Inside a lifting table's plastic control box, a plate on the floor has to carry the power supply and the relay board, so that neither is screwed into the box. Origin at the floor's middle.

- The floor is 214 x 164 mm inside. Square lid posts stand in the corners; their inner corners are at (±95.5, ±70.5) mm.
- M4 studs come up through the floor at x = -62 and 52, y = -17 and 40 mm. Their nuts hold plate and box down.
- An earth stud with a ring terminal, at (85, -35) mm, needs a 24 mm opening.
- Bought M3 standoffs press into 4.2 mm holes. The supply (480 g) needs them at (±91, 45); the relay board at x = -65 and 35, y = -70 and -30 mm.

The box is sealed, but damp may condense. Height is scarce. We need 1,000 a year.

The load is under a kilogram, held down by four nuts, so 1 mm sheet is thick enough and costs little height. Galvanised steel needs no coating after cutting, which keeps the standoff holes true to size.

The plate measures 200 x 152 mm. That leaves 7 mm to the end walls and 6 mm to the long walls, while the supply's standoffs at x = ±91 mm still have metal round them. Square corners would run into the lid posts; a 20 mm corner radius passes them.

One laser cut makes the outline and all holes:

- six of 4.2 mm for the pressed standoffs
- four of 4.5 mm, with clearance for the M4 studs
- one of 24 mm round the earth stud, so its terminal can sit below the plate

With no bends, it drops flat over the studs.

The part in CadQuery (millimetres):

```python
"""Mounting plate."""

import cadquery as cq

BOX_STUDS, BOX_EARTH = [(x, y) for x in (-62, 52) for y in (-17, 40)], (85, -35)
PLATE = (200, 152, 1)
PLATE_R = 20
STANDOFF_D = 4.2
SUPPLY_Y = 45
SUPPLY_PITCH = 182
EARTH_HOLE_D = 24
RELAY_AT = (-15, -50)
RELAY_HOLES = (100, 40)
SIDES = (-1, 1)
SUPPLY_SCREWS = [(side * SUPPLY_PITCH / 2, SUPPLY_Y) for side in SIDES]
RELAY_SCREWS = [(RELAY_AT[0] + sx * RELAY_HOLES[0] / 2, RELAY_AT[1] + sy * RELAY_HOLES[1] / 2) for sx in SIDES for sy in SIDES]

result = cq.Workplane("XY").box(*PLATE, centered=(True, True, False)).edges("|Z").fillet(PLATE_R)
for places, d in ((SUPPLY_SCREWS + RELAY_SCREWS, STANDOFF_D), (BOX_STUDS, 4.5), ([BOX_EARTH], EARTH_HOLE_D)):
    holes = cq.Workplane("XY").pushPoints(places).circle(d / 2).extrude(PLATE[2])
    result = result.cut(holes)
```
